Two identical arms carry the tray of a laptop stand (6,000 a year). Put the datum on the lower hinge pin. The upper pin is 267 mm forward and 70 mm up; both are 6 mm, and the arm turns on them. A 5 mm wire strut enters from the outer side, 14 mm deep, at 209.7 forward and 51.6 up, and pushes with up to 195 N. A 25 mm block joins the two arms from 145 mm forward to their tips.

Two wires cross the arm's path. One passes below when folded, its top 21.3 mm up at 96 forward. The other lies above, its underside 59.5 mm up, from 163 to 200 forward. Folded, the arm turns down 27 degrees from its second-highest setting, in which this datum frame is tipped up 14 degrees, and should come to rest on the base, 20 mm below the lower pin. Across the stand there is 18.7 mm for the arm.

The two wires settle the shape. A straight arm between the pins would hit the lower one, so the arm rises steeply from its heel and then runs with its underside 22 mm and its back 55 mm above the lower pin. Toward the tip it bends up again, and that knee is what lands on the base when folded.

It is routed from 18 mm MDF, with outline and holes in one set-up. One outline serves left and right, since every hole goes right through. At the heel the pin's pull bends the 33 by 18 section with about 5.8 N·m, or 2 MPa, which is low for MDF.

The pin holes are 6.1 mm, to turn freely. The strut's hole is 5.5 mm, so a slightly crooked wire still swings. Two 10 mm holes take dowels through the block, which back up its glue. The edges are eased by 1 mm.

The model, in CadQuery:

```python
"""Arm."""

import cadquery as cq
from math import cos, radians, sin


def turn(v, angle):
    c, s = cos(radians(angle)), sin(radians(angle))
    return cq.Vector(v.x * c - v.y * s, v.x * s + v.y * c)


def polar(length, angle):
    return turn(cq.Vector(length, 0), angle)


EASE = 1  # radius on the boards' edges
PIN_FREE = 6.1
WIRE_HOLE = 5.5  # a strut whose ends are a little out of line still falls by its own weight
DOWEL_D = 10
ARM_T = 18
PIVOT = cq.Vector(-37, 20)
STRUT_LEAN = 124
STRUT_L = 118
SEATS = [cq.Vector(-174, 27), cq.Vector(-162, 23), cq.Vector(-151.5, 16.5), cq.Vector(-141, 10)]  # the four heights, in one row
CROSSBAR = SEATS[1]
ARM_RISE, ARM_BELLY, ARM_BACK = 14, 22, 55
HEEL_R, HEEL_ANGLE, HEEL_OUTER_R, HEEL_INNER_R = 19, 120, 45, 36
ARM_TIP = cq.Vector(-267, 70)
KNEE, KNEE_R, ARM_TIP_R = cq.Vector(-190, 39), 30, 14
DOWELS = [(-242, 62), (-182, 42)]
STRUT_EYE = turn(CROSSBAR + polar(STRUT_L, STRUT_LEAN) - PIVOT, ARM_RISE)
TIP_WAY = (ARM_TIP - KNEE).normalized()


def arm_side(side, height):
    across = turn(TIP_WAY, -90) * ARM_TIP_R
    start, end = polar(side * HEEL_R, HEEL_ANGLE - 90), ARM_TIP + across * side
    heel = start + polar((height - start.y) / sin(radians(HEEL_ANGLE)), HEEL_ANGLE)
    knee = end - TIP_WAY * ((end.y - height) / TIP_WAY.y)
    return start, heel, knee, end


def arm_blank():
    start, heel, knee, end = arm_side(1, ARM_BACK)
    in_start, in_heel, in_knee, in_end = arm_side(-1, ARM_BELLY)
    tip = ARM_TIP + TIP_WAY * ARM_TIP_R
    bottom = polar(HEEL_R, HEEL_ANGLE + 180)
    blank = (
        cq.Workplane("XY")
        .workplane(offset=-ARM_T / 2)
        .moveTo(start.x, start.y)
        .lineTo(heel.x, heel.y)
        .lineTo(knee.x, knee.y)
        .lineTo(end.x, end.y)
        .threePointArc((tip.x, tip.y), (in_end.x, in_end.y))
        .lineTo(in_knee.x, in_knee.y)
        .lineTo(in_heel.x, in_heel.y)
        .lineTo(in_start.x, in_start.y)
        .threePointArc((bottom.x, bottom.y), (start.x, start.y))
        .close()
        .extrude(ARM_T)
    )
    for corner, radius in (
        (heel, HEEL_OUTER_R),
        (in_heel, HEEL_INNER_R),
        (knee, KNEE_R),
        (in_knee, KNEE_R),
    ):
        blank = blank.edges(cq.selectors.NearestToPointSelector((corner.x, corner.y, 0))).fillet(radius)
    return blank


arm = (
    arm_blank()
    .faces("|Z")
    .edges()
    .fillet(EASE)
    .faces(">Z")
    .workplane(origin=(0, 0, 0))
    .pushPoints([(0, 0), (ARM_TIP.x, ARM_TIP.y)])
    .hole(PIN_FREE)
    .pushPoints([(STRUT_EYE.x, STRUT_EYE.y)])
    .hole(WIRE_HOLE)
    .pushPoints(DOWELS)
    .hole(DOWEL_D)
)

result = arm
```
